Between a 400 °C aluminium heater plate and a water-cooled aluminium foot at about 50 °C stands a hollow support, with room air inside and vacuum and fluorine plasma outside. From the foot's top face at z = 0 it reaches the plate's underside at z = 175 mm; the foot offers a socket 56 mm across and 3 mm deep, the plate a boss 51.85 mm across and 2 mm high, and both joints must be vacuum-tight for good. Heater tails and probe tubes need a clear bore of 47 mm, the plate with its load weighs about 100 N, no more than 150 W may flow down to the foot, and the yearly need is 200.

Permanent tight joints to two aluminium parts mean welding, so the stem is 6061 as well. Aluminium conducts freely, and the wall has to hold the heat back. I start from drawn tube of 60 × 50 mm and leave its bore as it is.

The outside is turned to 54 mm between ends 12 mm long, with 8 mm tapers. With its ends counted, the waist acts like 150 mm of 327 mm² section: 170 × 0.000327 × 350 / 0.15 ≈ 130 W. The full 5 mm wall would pass about 290 W. It stays at the ends, where the fillet welds need metal.

One bar inside gives a hoop stress of 0.1 × 25 / 2 = 1.25 MPa in the 2 mm wall, low enough for softened, hot aluminium. A 52 mm register, 3 mm deep, fits over the plate's boss. A 55.85 mm spigot, 2.5 mm long, enters the foot's socket. Neither bottoms, so the end faces seat.

CAD program (FreeCAD, mm):

```python
"""Stem."""

import FreeCAD as App
import Part
from FreeCAD import Vector

EDGE = 0.5
STEM_D, WAIST_D, STEM_BORE, STEM_L = 60, 54, 50, 175
WELD_END, WAIST_TAPER = 12, 8
REGISTER_D = 52
SOCKET_D, SOCKET_DEPTH, SPIGOT_L = 56, 3, 2.5
SPIGOT_D = SOCKET_D - 0.15

# Half section as (radius, height), up the outside and down the bore
section = [
    (STEM_BORE / 2, -SPIGOT_L),
    (SPIGOT_D / 2 - EDGE, -SPIGOT_L),
    (SPIGOT_D / 2, -SPIGOT_L + EDGE),
    (SPIGOT_D / 2, 0),
    (STEM_D / 2, 0),
    # The thin waist keeps the plate's heat from the foot
    (STEM_D / 2, WELD_END),
    (WAIST_D / 2, WELD_END + WAIST_TAPER),
    (WAIST_D / 2, STEM_L - WELD_END - WAIST_TAPER),
    (STEM_D / 2, STEM_L - WELD_END),
    (STEM_D / 2, STEM_L),
    # Register for the plate's boss, with a chamfered mouth
    (REGISTER_D / 2 + EDGE, STEM_L),
    (REGISTER_D / 2, STEM_L - EDGE),
    (REGISTER_D / 2, STEM_L - SOCKET_DEPTH),
    (STEM_BORE / 2, STEM_L - SOCKET_DEPTH),
]
points = [Vector(r, 0, z) for r, z in section]
profile = Part.Face(Part.makePolygon(points + points[:1]))
stem = profile.revolve(Vector(0, 0, 0), Vector(0, 0, 1), 360)

result = stem
Part.show(result)
```
